- Sits on the inner face of a lifting arm. It guides a cable reel into place between two arms, then limits the reel's sideways drift. One on each arm, 80 a year.
- Datum: the reel's axis on the arm's inner face; distances run down the arm. The tip is at 34 mm.
- The arm's face is flat for 40 mm either side of its middle line from 46 mm down. Between there and the tip only a tongue is left, 22 mm either side.
- The reel's steel hub, 120 mm across with a 2 mm chamfer, centres with its end 34 mm from that face. The arm's tip meets it first.
- Catch a hub that arrives 30 mm off centre, and stop drift at 30 mm or less.
- A pin end, 20 mm across over its clip, stands out 5 mm at 50 mm down. The hub must not touch it.
- M6 threads lie behind the face at 60 mm down, 30 mm either side.
- On a slope the hub rubs with about 500 N at 30 rpm, without grease, in rain.

A steel hub will rub here dry and wet, so the shoe is phosphor bronze, which runs against steel without seizing or rusting.

Thickness follows from the pin end: it stands out 5 mm, and 8 mm of bronze buries it in a 25 mm hole. The same 8 mm leaves 34 − 8 = 26 mm for the reel to drift.

At the arm's tip the shoe is only 1 mm thick and rises to full thickness over 12 mm. With that thin lip the ramp catches a hub up to 33 mm off centre, and the hub's own chamfer helps. The ramp overhangs the arm's tongue by 40 − 22 = 18 mm a side. The hub's round edge leads in the middle, so a hub in line with the arm climbs the ramp where the tongue backs it.

The shoe is 35 mm long and 80 mm wide, the full flat of the arm. Its section is the same all the way across, so it can be sawn from bevelled strip; then only holes remain. Two countersunk M6 screws use the threads in the arm, and their heads lie flush with the rubbing face.

CAD program (CadQuery, mm):

```python
"""Guide shoe. The origin is the brief's datum; x runs up the arm, so distances down it are negative, and z points out of its inner face."""

import cadquery as cq

CLEAR = {3: 3.2, 4: 4.5, 5: 5.5, 6: 6.6, 8: 9, 10: 11, 12: 13.5, 16: 17.5, 20: 21}  # clearance holes
SUNK_HEAD = {6: 13.4, 12: 26.9}  # ISO 10642
ARM_TOP = -34
JAW_PIVOT = (-50, 0)
CHEEK_SCREWS = [(u, v) for u in (-60, -115, -250) for v in (-30, 30)]
SHOE, SHOE_END, SHOE_RAMP, SHOE_HOLE = (80, 8), -69, (12, 1), 25  # a ramp inside each arm leads the reel's hub in from 35 aside and covers the pin's end
SHOE_PROFILE = [(SHOE_END, 0), (ARM_TOP, 0), (ARM_TOP, SHOE_RAMP[1]), (ARM_TOP - SHOE_RAMP[0], SHOE[1]), (SHOE_END, SHOE[1])]
SHOE_SCREWS = CHEEK_SCREWS[:2]


def make_guide_shoe():  # it is also the reel's side stop
    return (
        cq.Workplane("XZ")
        .polyline(SHOE_PROFILE)
        .close()
        .extrude(SHOE[0] / 2, both=True)
        .copyWorkplane(cq.Workplane("XY", origin=(0, 0, SHOE[1])))
        .pushPoints([JAW_PIVOT])
        .hole(SHOE_HOLE)
        .pushPoints(SHOE_SCREWS)
        .cskHole(CLEAR[6], SUNK_HEAD[6], 90)
    )


result = make_guide_shoe()
```
